Please design the base of a floor-mounted robot arm; we need 300 a year. Datum: floor level on the arm's vertical axis, x forward, z up.

- Pedestal: M10 bolts at x ±115, y ±115; 8 mm dowels at x ±89, y ±115.
- Top: a steel deck sits at z 226, with a 210 mm spigot 4 mm deep, twelve M6 on a 224 mm circle from 15°, and a 6 mm dowel at x 112.
- A motor on a 66 × 86 mm plate hangs from the deck at x 71, down to z 99. It goes in from below.
- Back: a plug panel 176 wide, z 20 to 190, at x -179; M4 at y ±82, z 26.5 and 183.5.
- A stop post, 30 × 48 mm with fully round ends, stands at x -150, z 188, on two M12 at y ±13, put in from beneath. It takes 20 kN sideways, 78 mm above its foot and 146 mm from the axis.
- Below: a 233 mm cover, its seat at z 7, six M4 on 223 mm.

Chips and oil mist.

The base is a large hollow shape with a box behind, and 300 a year pay for a pattern but not for a die. So it is sand cast in A356 with 1.2° draft and 2.5 to 5.2 mm to mill off at the floor, top and panel faces. The pattern parts at y 0 and draws sideways. Without draft, the foot and the milled faces would drag on the sand, so the foot's top and ends and the milled faces grow by 1.2° towards y 0, up to 2.7 mm. Raised pads at the floor bolts, 4 mm high, would tear the sand with their inner sides, so the whole foot is thick instead. That costs about 0.2 kg and spares the pattern four loose pieces.

A 252 mm barrel with an 8 mm wall leaves 236 mm inside for the motor and its plate. Its top lip is 16 mm deep to hold the deck's M6 threads.

The stop decides the rest. Its blow twists the base by 20 kN × 0.146 m = 2.9 kN m, or 4.5 kN at each floor bolt, 163 mm out. The foot is 17 mm thick inside the barrel. Outside, its top slopes from 25.2 mm at y 0 to 22.5 at the sides, and a flat seat, 26 mm across, is milled into it at 21 mm for each floor bolt's head. The box has 7 mm side walls, but its roof is 23 mm thick to carry the post's pull into them. Two 20 mm holes in the box's floor let the M12 screws and their driver through; rubber plugs then close them against chips and oil mist.

The model, in CadQuery:

```python
"""Base."""

from math import cos, hypot, radians, sin, sqrt, tan
import cadquery as cq

DRAFT = 1.2
EDGE, BLEND, CORE_EDGE = 3, 4, 2.5  # on the outside, inside and cored corners of castings
LEAD = 0.5  # chamfer on spigots and bores
DRILL_POINT = 140


def circle(d, count, start=0.0):
    return [(d / 2 * cos(a), d / 2 * sin(a)) for a in (radians(start + 360 * k / count) for k in range(count))]


def corners(x, y, centre=(0, 0)):
    return [(centre[0] + i * x, centre[1] + j * y) for i, j in ((1, 1), (-1, 1), (-1, -1), (1, -1))]


def hole_shape(d, depth, drill, deep):
    """One blind hole, its mouth at the origin, running along z."""
    tip = deep + drill / 2 / tan(radians(DRILL_POINT / 2))
    return (
        cq.Workplane("XZ")
        .polyline([(0, 0), (d / 2, 0), (d / 2, depth), (drill / 2, depth), (drill / 2, deep), (0, tip)])
        .close()
        .revolve(360, (0, 0, 0), (0, 1, 0))
        .val()
    )


def rod(d, start, end, at=((0, 0),)):
    """Cylinders along z."""
    return cq.Workplane("XY", origin=(0, 0, start)).pushPoints(list(at)).circle(d / 2).extrude(end - start)


def rise(run, draft=DRAFT):
    return run * tan(radians(draft))


FOOT, FOOT_THICK, FOOT_CORNER = 254, 17, 12  # the thickness is that inside the barrel
FOOT_TOP, BOLT_SEAT = 22.5, 21  # outside the barrel: as cast at the foot's sides, and milled under the floor bolts' heads
FLOOR_BOLT, FLOOR_PIN = 115, 89
BASE_D, BASE_TOP, BASE_WALL = 252, 226, 8
BOX_BACK, BOX_WIDTH, BOX_LOW, BOX_HIGH, BOX_WALL = -179, 176, 20, 190, 7
BASE_MOUTH, BASE_LIP, BASE_OPENING, FLOOR_RECESS = 210, 16, 212, 7
POST_X = -150
POST_THICK = 30
POST_WIDE = 48
POST_SEAT = 188
BOX_ROOF = 167
POST_HEADS = 168.5
PLUG_HOLE = 20
DECK_BOLTS, DECK_PIN = circle(224, 12, 15), (112, 0)
FLOOR_BOLTS = circle(223, 6, 0)
POST_BOLTS = [(POST_X, -13), (POST_X, 13)]
PANEL_BOLTS = corners(BOX_WIDTH / 2 - 6, (BOX_HIGH - BOX_LOW) / 2 - 6.5, (0, (BOX_HIGH + BOX_LOW) / 2))


def box_section():
    """The connector box seen from behind, drafted from the middle."""
    y, slope = BOX_WIDTH / 2, rise(BOX_WIDTH / 2)
    points = [
        (0, BOX_LOW),
        (y, BOX_LOW + slope),
        (y, BOX_HIGH - slope),
        (0, BOX_HIGH),
        (-y, BOX_HIGH - slope),
        (-y, BOX_LOW + slope),
        (0, BOX_LOW),
    ]
    return cq.Sketch().polygon(points).vertices("<X or >X").fillet(EDGE).reset()


def foot_outline():
    half, middle = FOOT / 2, FOOT / 2 + rise(FOOT / 2)
    points = [(-half, -half), (half, -half), (middle, 0), (half, half), (-half, half), (-middle, 0), (-half, -half)]
    return cq.Sketch().polygon(points).vertices("<Y or >Y").fillet(FOOT_CORNER).reset()


def foot_plate():
    """The foot, drafted from the middle."""
    slope = rise(FOOT / 2)
    return (
        cq.Workplane("YZ")
        .polyline([(-FOOT, 0), (FOOT, 0), (FOOT, FOOT_TOP - slope), (0, FOOT_TOP + slope), (-FOOT, FOOT_TOP - slope)])
        .close()
        .extrude(FOOT, both=True)
        .intersect(cq.Workplane("XY").placeSketch(foot_outline()).extrude(FOOT))
    )


def foot_cove(radius=10):
    """It runs a little into the barrel and into the foot, whose top slopes."""
    x, z = BASE_D / 2 - 1, FOOT_TOP - 1
    cx, cz = BASE_D / 2 + radius - 0.5, FOOT_TOP + radius - 0.5
    reach = sqrt(radius**2 - 0.5**2)
    return (
        cq.Workplane("XZ")
        .moveTo(x, z)
        .lineTo(cx + 0.5, z)
        .lineTo(cx + 0.5, cz - reach)
        .threePointArc((cx - radius * sqrt(0.5), cz - radius * sqrt(0.5)), (cx - reach, cz + 0.5))
        .lineTo(x, cz + 0.5)
        .close()
        .revolve(360, (0, 0, 0), (0, 1, 0))
        .intersect(cq.Workplane("XY").placeSketch(foot_outline()).extrude(BASE_TOP))
    )


def on_barrel(edge):
    """Whether an edge is where the connector box meets the barrel."""
    ends = (edge.startPoint(), edge.endPoint())
    return edge.Center().x < -1 and all(abs(hypot(p.x, p.y) - BASE_D / 2) < 0.01 for p in ends)


# barrel and connector box
base = (
    rod(BASE_D, 0, BASE_TOP)
    .union(cq.Workplane("YZ").placeSketch(box_section()).extrude(BOX_BACK))
    .edges()
    .filter(on_barrel)
    .fillet(BLEND)
)

# foot, with a cove round the barrel
base = base.union(foot_plate()).union(foot_cove())

# room in the barrel and in the connector box
room = rod(BASE_D - 2 * BASE_WALL, FOOT_THICK, BASE_TOP - BASE_LIP).edges("%CIRCLE").fillet(CORE_EDGE)
box_floor = BOX_LOW + BOX_WALL + 1
room_section = (
    cq.Sketch()
    .push([(0, (box_floor + BOX_ROOF) / 2)])
    .rect(BOX_WIDTH - 2 * BOX_WALL, BOX_ROOF - box_floor)
    .reset()
    .push(PANEL_BOLTS)
    .circle(7, mode="s")
    .reset()
    .vertices()
    .fillet(CORE_EDGE)
    .reset()
)
box_room = cq.Workplane("YZ", origin=(BOX_BACK, 0, 0)).placeSketch(room_section).extrude(-BOX_BACK - BASE_D / 4)
base = base.cut(room.union(box_room))

# mouth with its lead-in, floor opening and floor recess
mouth = (
    cq.Workplane("XZ")
    .polyline([
        (0, BASE_TOP),
        (BASE_MOUTH / 2 + LEAD, BASE_TOP),
        (BASE_MOUTH / 2, BASE_TOP - LEAD),
        (BASE_MOUTH / 2, BASE_TOP - BASE_LIP - 1),
        (0, BASE_TOP - BASE_LIP - 1),
    ])
    .close()
    .revolve(360, (0, 0, 0), (0, 1, 0))
)
base = base.cut(mouth).cut(rod(BASE_OPENING, 0, FOOT_THICK + 1)).cut(rod(234, 0, FLOOR_RECESS))

# seats for the post and for its screws' washers
post_pocket = (
    cq.Workplane("XY", origin=(POST_X, 0, POST_SEAT))
    .placeSketch(cq.Sketch().rect(POST_THICK + 0.4, POST_WIDE + 0.4).vertices().fillet(POST_THICK / 2).reset())
    .extrude(BOX_HIGH - POST_SEAT + 1)
)
post_washer_seat = (
    cq.Workplane("YZ", origin=(POST_X + 14, 0, POST_HEADS - 12))
    .placeSketch(cq.Sketch().rect(72, 24).vertices().fillet(10.5).reset())
    .extrude(BOX_BACK - POST_X - 14 - 1)
)
base = base.cut(post_pocket).cut(post_washer_seat)

base = (
    base
    .cut(rod(13.5, POST_HEADS, POST_SEAT + 1, POST_BOLTS))
    .cut(rod(PLUG_HOLE, BOX_LOW, box_floor + 1, POST_BOLTS))  # the post's screws and their driver pass here
    .cut(rod(6, BASE_TOP - BASE_LIP - 1, BASE_TOP, DECK_BOLTS))
    .cut(rod(4, FLOOR_RECESS, FOOT_THICK + 1, FLOOR_BOLTS))
    .cut(rod(12, 0, BOLT_SEAT + 1, corners(FLOOR_BOLT, FLOOR_BOLT)))  # M10 floor bolts on a 230 square
    .cut(rod(26, BOLT_SEAT, FOOT_TOP + 1, corners(FLOOR_BOLT, FLOOR_BOLT)))  # flat seats for their heads
    .cut(rod(8, 0, FOOT_TOP + 1, corners(FLOOR_PIN, FLOOR_BOLT)))
)

# blind holes for the deck's pin and the panel's screws
pin_hole = hole_shape(6, 8, 5.8, 9)
panel_hole = hole_shape(4, 11, 3.3, 12.4)
base = base.cut(
    cq.Workplane("YX", origin=(*DECK_PIN, BASE_TOP)).eachpoint(lambda loc: pin_hole.moved(loc), True)
).cut(
    cq.Workplane("YZ", origin=(BOX_BACK, 0, 0)).pushPoints(PANEL_BOLTS).eachpoint(lambda loc: panel_hole.moved(loc), True)
)

result = base
```
